A hub joins each end of a crawler's two plastic screw floats to its shaft, passing at the driven end 8 N m, 11 at peak, and the screw's thrust, in silt and water; 480 are needed a year. Taking the float's end face as zero and inward as positive, the float offers a well of 52.2 mm diameter to a step at 19 mm with a 1.6 mm radius in its corner, then at least 29 mm to 50 mm, and has four radial holes for M4 screws at 8 mm, while a small moulding vestige stands on the end face. The 12 mm shaft ends at 40.5 mm with an M5 thread, carries at the driven end a round-ended 4 mm key standing 1.5 mm proud over 25 mm, and has a support ring whose face lies at 13.2 mm; a fixed seal nose of 32 mm diameter reaches in to 11 mm at the driven end, from a fixed face at -7 mm whose four screw heads, opposite the hub's rim, stand out to -4.8 mm, and to 9.5 mm at the other end, from a fixed face at -5.5 mm, where nose and face together may come 2.5 mm closer.

Everything here is concentric, so the hub is turned from 6061-T6, then broached for the key and black anodised against the water.

- The 52 mm body seats on the well's step at 19 mm. Its 56 mm flange stands 0.8 mm off the float's end, so the moulding vestige cannot tilt it. The flange is 1.7 mm thick, with its outer face at -2.5 mm. When the fixed face at the undriven end comes 2.5 mm closer, it reaches -3 mm, which leaves a running gap of 0.5 mm; a flange 0.5 mm thicker would rub on it.
- A 34 mm recess surrounds the seal nose with 1 mm of radial gap. This labyrinth keeps grit over 1 mm from the seals; finer sand and silt pass it, and the seals must hold them back.
- The 26 mm shank runs to 41 mm, half a millimetre past the shaft's end, so the end screw clamps the hub against the support ring.
- The key bears on 21 x 1.5 mm. At 11 N m and 6 mm radius that is 58 MPa, which aluminium carries.
- Four M4 threads pass through the 9 mm wall round the recess. At peak torque each screw carries 11 / (4 x 0.026) = 106 N.

The part in OpenSCAD (millimetres):

```openscad
/* Float hub. */

$fn = 96;
eps = 0.01;

HUB_D = 52;
HUB_FLANGE_D = 56;
HUB_FLANGE = 2.5;  // the flange runs 0.5 clear of the fixed face at its closest
HUB_SEAT = 19;
HUB_LENGTH = 41;
GATE_ROOM = 0.8;  // the hub seats on the step of its well, and its flange clears the moulding vestige on the float's end
HUB_SCREW_Z = 8;
FLOAT_SCREW_TURNS = [45, 135, 225, 315];
LEG_GAP = 7;
STUB_D = 12;
NOSE_D = 32;
SHAFT_SHOULDER = 19;
SUPPORT_RING_T = 1.2;  // a DIN 988 ring spreads the shoulder's load on the hub
HUB_RECESS = SHAFT_SHOULDER + SUPPORT_RING_T - LEG_GAP;
KEY_W = 4;

NOSE_WALL = 3.2;
NOSE_FILLET = NOSE_WALL / 2;  // the radius in the corner of the float's well, which the chamfer on the hub's seat clears

// Half section (radius, z)
FLOAT_HUB = [
    [NOSE_D / 2 + 1, -HUB_FLANGE + 0.5],
    [NOSE_D / 2 + 1.5, -HUB_FLANGE],
    [HUB_FLANGE_D / 2 - 0.5, -HUB_FLANGE],
    [HUB_FLANGE_D / 2, -HUB_FLANGE + 0.5],
    [HUB_FLANGE_D / 2, -GATE_ROOM],
    [HUB_D / 2, -GATE_ROOM],
    [HUB_D / 2, HUB_SEAT - NOSE_FILLET],
    [HUB_D / 2 - NOSE_FILLET, HUB_SEAT],
    [13, HUB_SEAT],
    [13, HUB_LENGTH - 0.5],
    [12.5, HUB_LENGTH],
    [STUB_D / 2, HUB_LENGTH],
    [STUB_D / 2, HUB_RECESS + 0.4],
    [STUB_D / 2 + 0.4, HUB_RECESS],
    [NOSE_D / 2 + 1, HUB_RECESS]
];
HUB_KEYWAY = STUB_D / 2 + 1.8;

module keyway() {
    translate([0, -KEY_W / 2, HUB_RECESS - eps])
        cube([HUB_KEYWAY, KEY_W, HUB_LENGTH - HUB_RECESS + 2 * eps]);
}

module screw_holes(d, depth) {
    for (turn = FLOAT_SCREW_TURNS)
        rotate([0, 0, turn])
            translate([HUB_D / 2 - depth, 0, HUB_SCREW_Z])
                rotate([0, 90, 0])
                    cylinder(d = d, h = depth + eps);
}

difference() {
    rotate_extrude() polygon(FLOAT_HUB);
    keyway();
    screw_holes(4, 10);
}
```
